The lifting deck of a pallet shuttle is open at its four corners, above the cams and rollers that raise it. Each opening needs a lid that travels with the deck. Coordinates in mm from the deck's middle, for one corner; the others are mirrored.

- Support: top of a steel deck beam, x 435 to 455.
- Centre panel: reaches x 458, and y 290 over the beam.
- Side bar: begins at y 372.
- Fixed end housing: its edge runs from (463,215) to (500,160) and on to (518,160), then along x 518. The lid moves past it vertically.
- Roller tops lie 1 mm below the beam's top.
- Pallets rest 4 mm above the beam's top and must not press on the lid.
- Loads: knocks only.
- 1,200 a year.

Only 5 mm separate the roller tops from the pallet. A flat 3 mm plate on the beam's top fits: it clears the rollers by 1 mm, and pallets pass 1 mm above it.

The outline keeps 2 mm from the centre panel and the bar, which move with it. Towards the fixed housing the gap is about 3 mm, since the lid slides past that edge on every lift. A slanted tail runs from (460,225) to (502,163) to follow the housing.

The lid rests on the beam between y 292 and 370 and reaches out to x 515. It is welded there, so I take S355 like the beam and coat both together. A laser cuts the shape without tooling. Being flat, the same piece turned over fits the mirrored corners.

The part in build123d (millimetres):

```python
"""Corner cover. It closes the deck over a cam and its crank.

x and y count from the deck's middle; z = 0 is half-way through the plate, 1.5 mm above the beam's top.
"""

from build123d import *

BAR_END = 515
BAR_Y = 372
PANEL_Y = 298
COVER_T, COVER_TAIL = 3, ((460, 225), (502, 163))
BEAM_X = 435


def outline(points, plane=Plane.XY):
    with BuildSketch(plane) as s:
        with BuildLine():
            Polyline(*points, close=True)
        make_face()
    return s.sketch


(x0, y0), (x1, y1), near, far = *COVER_TAIL, PANEL_Y - 6, BAR_Y - 2
with BuildPart() as p:
    extrude(outline([(BEAM_X, near), (x0, near), (x0, y0), (x1, y1), (BAR_END, y1), (BAR_END, far), (BEAM_X, far)]), amount=COVER_T / 2, both=True)

result = p.part
```
